We need 1,000 chassis a year for a 4 kg indoor robot, each joining two track units and carrying the electronics. With y rearward and z up from the floor, each side takes M6 axles at (-125.5, 61.5), adjustable 2.5 mm forward and 4 back, (-89, 26), (-1, 26), (87, 26) and (38, 83), clamped at 2.5 kN by nuts 10 mm across flats, and an inboard gearmotor 57 mm long with its 12 mm boss at (123, 61) and six M3 holes on a 31 mm circle centred 7 mm lower; the tracks start 81 mm from the centre line and reach back to y 154, and 15 mm must stay clear below. On top, at z 96, stand a computer (M2.5 on 86 x 58, centred at y 87) and a lidar (M2.5, 56 apart at y -109, 40 apart at y -39), while a rocker switch, 5 mm proud in a 19.2 x 13 cut-out, faces rearward where no wall can press it, beside an M8 charging socket. At the places listed in the program, the walls also take a nose plate and a battery tray (M2.5), and the deck a hood, a rear cover with the screen on it and four posts for a pan servo (M3), with a driver board, speaker, USB hub and lidar adapter hung beneath (M2.5).

All axles and both motors must stay in line, so I fold deck, two side walls and a rear flange from one sheet: 2 mm 5052, laser-cut, bent and anodised. The walls are bent first, then the flange between them.

The walls stand 140 mm apart outside. Inside, 136 mm takes two 57 mm motors end to end with 22 to spare, and the tracks clear the walls by 11. Around the three low axles the walls reach down in lobes of 9 mm radius, enough to back the nuts, which leaves 17 mm to the floor. The front axle gets a slot 6.5 mm between centres.

The rear flange sits in a bay at y 145, so the rocker ends at 150, inside the walls' ends at 151. Short slots relieve its bend. Windows in the deck save weight and let air through, and three more openings pass the leads.

CAD program (FreeCAD, mm):

```python
"""Hull. Deck with two side walls and a rear flange. The origin is on the floor under it."""

import FreeCAD as App
import Part
from FreeCAD import Vector
from math import acos, atan2, cos, dist, pi, radians, sin, tan, tau

PLATE = 2
CLEAR = {2.5: 2.9, 3: 3.4, 4: 4.5, 6: 6.4}
CLINCH_HOLE = 4.2
KNUCKLE_R = 2
CLEAT_H = 2
WHEEL_D = 40
ROAD_Z, ROAD_Y, ROAD_PITCH = WHEEL_D / 2 + 2 * KNUCKLE_R + CLEAT_H, -1, 88
ROAD = [(ROAD_Y + k * ROAD_PITCH, ROAD_Z) for k in (-1, 0, 1)]
IDLER, ROLLER, SPROCKET = (-125.5, 61.5), (38, 83), (123, 61)
TENSION = (-2.5, 4)  # the idler's travel in its slot takes up one whole link
MOTOR_RING = 31
MOTOR_OFF = 7
BOSS_D = 12
HULL_W, DECK_Z, DECK_FRONT, DECK_REAR = 140, 96, -117, 151
WALL_X = HULL_W / 2
PROW_R, LOBE_R, LOBE_W, KEEL_Z, STERN = 14, 9, 19, 28, [(116, 28), (151, 43)]
NOSE_ANGLE = 45
SLOT_FIRST, SLOT_PITCH, SLOT_W, SLOT_Z, SLOT_LEAN = -68, 20.5, 8.5, 47, 0.92
SLOT_HEIGHTS = [18, 12, 12, 12, 12]
FRONT_WINDOW = [(-111, 54), (-104, 47.5), (-81, 47.5), (-58, 72), (-102, 72), (-109, 64)]
REAR_WINDOW = [(52, 53), (58.5, 46.5), (95, 46.5), (90, 60.5), (56.5, 60.5)]
SPARE_HOLE = (131, 85)
CABLE_WAYS = [(0, 37, 72, 24), (0, 128, 60, 14), (34.5, -35, 12, 24)]  # in the deck: x, y, wide, long
DECK_WINDOWS = [(0, 85, 74, 56), (0, 78, 110, 26), (0, -75.5, 54, 59), (0, -40, 28, 34), (0, 1, 28, 32), (-37, -33, 20, 28)]  # for air and lightness
WINDOW_R = 4
PANEL_W, PANEL_Z, SWITCH_AT, SWITCH_CUT, JACK_AT = 76, 70, (-22, 81), (19.2, 13), (22, 81)  # rear flange
PANEL_Y, PANEL_BAY = DECK_REAR - 6, 120  # the flange stands in a bay of the deck, so that tracks and walls meet an obstacle before the rocker does
NOSE_TO_IDLER = 27.5
NOSE_SCREWS = [(0, 9), (6, 5.3), (22.3, 5.3)]  # the first is deeper, clear of the bend
TRAY_Z = 38.5
TRAY_SCREWS_Y, TRAY_SCREW_H = (-102, -31), 5
HOOD_FRONT_SCREW = (46.5, -112.5)
HOOD_REAR_SCREW = (46.5, 16)  # from under the deck
COVER_FOOT_SCREWS = [(59.5, 52), (59.5, 99)]  # from under the deck, so that the cover lifts off with the screen on it
LIDAR_Y = -81
LIDAR_POSTS = [(s * x, y) for x, y in ((28, -28), (20, 42)) for s in (1, -1)]  # RPLIDAR A1 pattern: 56 and 40 across, 70 between the rows
PAN_Y = -4
SERVO_POSTS = [(s * 21, y) for y in (-15, 17) for s in (1, -1)]
STACK_Y = 87
STACK_HOLES = (86, 58)
DRIVER_REAR_Y = 10
SPEAKER, SPEAKER_Y, USB_HUB, USB_HUB_Y = (60, 30, 14), -82, (72, 22, 15), -3
ADAPTER = (30, 18, 9)
ADAPTER_AT = (52, -56)
EAR = 4
SIDES = (1, -1)
ALONG_X = App.Rotation(Vector(1, 1, 1), 120)  # x, y, z become y, z, x
UPRIGHT = App.Rotation(Vector(1, 0, 0), 90)  # x, y, z become x, z, -y


def both(points):
    """The points and their mirror images in x."""
    return [(s * x, y) for s in SIDES for x, y in points]


def ring(radius, count):
    return [(radius * cos(k * tau / count), radius * sin(k * tau / count)) for k in range(count)]


def on(centre, r, a):
    return Vector(centre[0] + r * cos(a), centre[1] + r * sin(a), 0)


def arc(centre, r, a, b):
    """Start, middle and end of an arc."""
    return on(centre, r, a), on(centre, r, (a + b) / 2), on(centre, r, b)


def profile(corners):
    """A face from its corners, each of them one point or the three points of an arc."""
    edges = []
    for corner, following in zip(corners, corners[1:] + corners[:1]):
        if len(corner) == 3:
            edges.append(Part.Arc(*corner).toShape())
        edges.append(Part.LineSegment(corner[-1], following[0]).toShape())
    return Part.Face(Part.Wire(edges))


def outline(points, radius=0.0, sharp=()):
    """A face from its corners, rounded except for those whose numbers are in sharp."""
    points = [Vector(x, y, 0) for x, y in points]
    corners = []
    for k, point in enumerate(points):
        if not radius or k in sharp:
            corners.append((point,))
            continue
        back = (points[k - 1] - point).normalize()
        ahead = (points[(k + 1) % len(points)] - point).normalize()
        half = back.getAngle(ahead) / 2
        middle = point + (back + ahead).normalize() * (radius / sin(half) - radius)
        corners.append((point + back * (radius / tan(half)), middle, point + ahead * (radius / tan(half))))
    return profile(corners)


def box(x0, x1, y0, y1, radius=0.0, sharp=()):
    return outline([(x0, y0), (x1, y0), (x1, y1), (x0, y1)], radius, sharp)


def slot(start, end, width):
    """A slot from the centres of its two ends."""
    a, b = Vector(*start), Vector(*end)
    along = (b - a).normalize() * (width / 2)
    side = Vector(-along.y, along.x, 0)
    return profile([(b - side, b + along, b + side), (a + side, a - along, a - side)])


def holes(points, d):
    """Round holes."""
    return [Part.Face(Part.Wire(Part.Circle(Vector(*point), Vector(0, 0, 1), d / 2).toShape())) for point in points]


def windows(places):
    """Openings with round corners."""
    return [box(x - wide / 2, x + wide / 2, y - long / 2, y + long / 2, WINDOW_R) for x, y, wide, long in places]


def sheet(face, openings):
    """A flat sheet on the XY plane with openings through it."""
    cutters = [o.translated(Vector(0, 0, -PLATE)).extrude(Vector(0, 0, 3 * PLATE)) for o in openings]
    return face.extrude(Vector(0, 0, PLATE)).cut(cutters)


def bend(length):
    """A quarter bend around the z axis, from +x to +y."""
    outer = Part.makeCylinder(2 * PLATE, length, Vector(0, 0, 0), Vector(0, 0, 1), 90)
    return outer.cut(Part.makeCylinder(PLATE, length))


STACK_FRONT, STACK_REAR, DRIVER_REAR = (both([(STACK_HOLES[0] / 2, y)]) for y in (-STACK_HOLES[1] / 2, STACK_HOLES[1] / 2, DRIVER_REAR_Y))
MOTOR_HOLES = [(x, y - MOTOR_OFF) for x, y in ring(MOTOR_RING / 2, 6)]
UNIT_SCREWS = both([(SPEAKER[0] / 2 + EAR, SPEAKER_Y), (USB_HUB[0] / 2 + EAR, USB_HUB_Y)]) + [(ADAPTER_AT[0], ADAPTER_AT[1] + s * (ADAPTER[0] / 2 + EAR)) for s in SIDES]
# in the wall's profile x is the hull's y, and y is its z
SLOPE = Vector(-cos(radians(NOSE_ANGLE)), -sin(radians(NOSE_ANGLE)), 0)
NOSE_OUT = Vector(SLOPE.y, -SLOPE.x, 0)
prow = Vector(*IDLER) + NOSE_OUT * PROW_R
NOSE_TOP = prow - SLOPE * NOSE_TO_IDLER
NOSE_BOLTS = [NOSE_TOP + SLOPE * down - NOSE_OUT * deep for down, deep in NOSE_SCREWS]
TRAY_BOLTS = [(y, TRAY_Z + TRAY_SCREW_H) for y in TRAY_SCREWS_Y]

flat, top, panel = WALL_X - 2 * PLATE, DECK_Z - 2 * PLATE, PANEL_Y - 2 * PLATE
brow = prow.x + (top - prow.y) / tan(radians(NOSE_ANGLE))

# side walls
chin = atan2(ROAD[0][1] - IDLER[1], ROAD[0][0] - IDLER[0]) - acos((PROW_R - LOBE_R) / dist(IDLER, ROAD[0]))
lobes = []
for y, z in ROAD:
    lobes += [(Vector(y - LOBE_W, KEEL_Z, 0),), arc((y, z), LOBE_R, -0.75 * pi, -0.25 * pi), (Vector(y + LOBE_W - 4, KEEL_Z, 0),)]
wall_face = profile([
    (Vector(brow, top, 0),),
    arc(IDLER, PROW_R, radians(90 + NOSE_ANGLE), chin + tau),
    arc(ROAD[0], LOBE_R, chin, -0.25 * pi),
    *lobes[2:],
    *[(Vector(y, z, 0),) for y, z in STERN],
    (Vector(DECK_REAR, top, 0),),
])
openings = [outline(FRONT_WINDOW, 1), outline(REAR_WINDOW, 1)]
for k, high in enumerate(SLOT_HEIGHTS):
    y, lean = SLOT_FIRST + k * SLOT_PITCH, SLOT_LEAN * high
    openings.append(outline([(y, SLOT_Z), (y + SLOT_W, SLOT_Z), (y + SLOT_W + lean, SLOT_Z + high), (y + lean, SLOT_Z + high)], 0.6))
openings.append(slot((IDLER[0] + TENSION[0], IDLER[1]), (IDLER[0] + TENSION[1], IDLER[1]), CLEAR[6]))
openings.append(slot((SPROCKET[0], SPROCKET[1] - 2 * MOTOR_OFF), SPROCKET, BOSS_D + 0.4))
openings += holes([*ROAD, ROLLER], CLEAR[6])
openings += holes([*((SPROCKET[0] + y, SPROCKET[1] + z) for y, z in MOTOR_HOLES), SPARE_HOLE], CLEAR[3])
openings += holes(NOSE_BOLTS + TRAY_BOLTS, CLEAR[2.5])
wall = sheet(wall_face, openings)
wall.Placement = App.Placement(Vector(WALL_X - PLATE, 0, 0), ALONG_X)
wall_bend = bend(DECK_REAR - brow)
wall_bend.Placement = App.Placement(Vector(flat, DECK_REAR, top), UPRIGHT)
side = wall.fuse(wall_bend)
other_side = side.mirror(Vector(0, 0, 0), Vector(1, 0, 0))

# deck
deck_face = outline([
    (-flat, DECK_REAR), (-flat, brow), (1 - flat, brow), (1 - flat, DECK_FRONT),
    (flat - 1, DECK_FRONT), (flat - 1, brow), (flat, brow), (flat, DECK_REAR),
], 2, (0, 1, 2, 5, 6, 7))
openings = [box(-PANEL_BAY / 2, PANEL_BAY / 2, panel, DECK_REAR + PLATE, WINDOW_R, (2, 3))]
openings += [slot((x, y - PLATE), (x, y + PLATE), PLATE) for x, y in both([(PANEL_W / 2 + PLATE / 2, panel)])]  # bend reliefs
openings += windows(CABLE_WAYS + DECK_WINDOWS)
openings += holes([(x, STACK_Y + y) for x, y in STACK_FRONT] + [(x, LIDAR_Y + y) for x, y in LIDAR_POSTS], CLEAR[2.5])
openings += holes(both([HOOD_REAR_SCREW, *COVER_FOOT_SCREWS]), CLEAR[3])
openings += holes([(x, PAN_Y + y) for x, y in SERVO_POSTS], CLINCH_HOLE)
openings += holes(both([HOOD_FRONT_SCREW]), 3)  # tapped
openings += holes(UNIT_SCREWS + [(x, STACK_Y + y) for x, y in STACK_REAR + DRIVER_REAR], 2.5)  # tapped
deck = sheet(deck_face, openings)
deck.Placement = App.Placement(Vector(0, 0, DECK_Z - PLATE), App.Rotation())

# rear flange
panel_bend = bend(PANEL_W)
panel_bend.Placement = App.Placement(Vector(-PANEL_W / 2, panel, top), ALONG_X)
x, z = SWITCH_AT
wide, high = SWITCH_CUT
openings = [box(x - wide / 2, x + wide / 2, z - high / 2, z + high / 2)]  # 21 x 15 rocker switch
openings += holes([JACK_AT], 8.2)  # M8 panel socket
flange = sheet(box(-PANEL_W / 2, PANEL_W / 2, PANEL_Z, top, 4, (2, 3)), openings)
flange.Placement = App.Placement(Vector(0, PANEL_Y, 0), UPRIGHT)

result = deck.fuse([side, other_side, panel_bend, flange]).removeSplitter()
Part.show(result)
```
